The polycarbonate skin of a robot's lid is held from inside, so that no screw shows and a shut lid can't be taken apart. Four of these parts join it to the inner shell.

- Inner shell: 2.4 mm thick; its top is the datum.
- Skin: its underside is flat and 24.5 mm above the datum. The flat ends 9.6 mm from the screw's axis.
- Screw: M4 × 10, from below through the inner shell, undone at each service.
- Load: someone pulls the skin's tail edge up with 150 N, 115 mm behind the rear pair; the front pair is 222 mm further forward.
- −15 to 50 °C.
- 200 a year.

First the load. The pull at the tail levers on the front pair, so the rear pair takes 150 × (222 + 115) / 222 = 228 N, or 114 N each.

A screw can't pass through the skin, so the boss is bonded to it. ABS bonds well to polycarbonate. At 16 mm diameter the joint has 201 mm², which makes 0.6 MPa, and the boss stays on the flat with 1.6 mm to spare.

The shape is a plain cylinder turned from rod, 24.5 mm long, so that it fills the space exactly and the screw doesn't pull the skin down.

Threads cut in ABS would wear out with repeated service. A melted-in M4 insert, 8 mm long, takes the screw instead, in a hole 10 mm deep that leaves room below for displaced plastic. The hole is 5.6 mm wide, as the common M4 insert needs. In 5 mm it would start askew and push more plastic ahead of it than the 2 mm below can hold. The wall round the hole is 5.2 mm.

CAD program (CadQuery, mm):

```python
"""Skin boss."""

import cadquery as cq

LID_TOP = 565
LID_T = 2.6
LINER_Z = 535.5
LINER_T = 2.4
SKIN_BOSS_D = 16
SPINE_Z = LINER_Z + LINER_T
SKIN_BOSS_H, INSERT_HOLE = LID_TOP - LID_T - SPINE_Z, (5.6, 10)  # for a melted-in M4 insert, 8 long

boss = (
    cq.Workplane("XY")
    .circle(SKIN_BOSS_D / 2)
    .extrude(SKIN_BOSS_H)
    .cut(cq.Workplane("XY").circle(INSERT_HOLE[0] / 2).extrude(INSERT_HOLE[1]))
)

result = boss
```
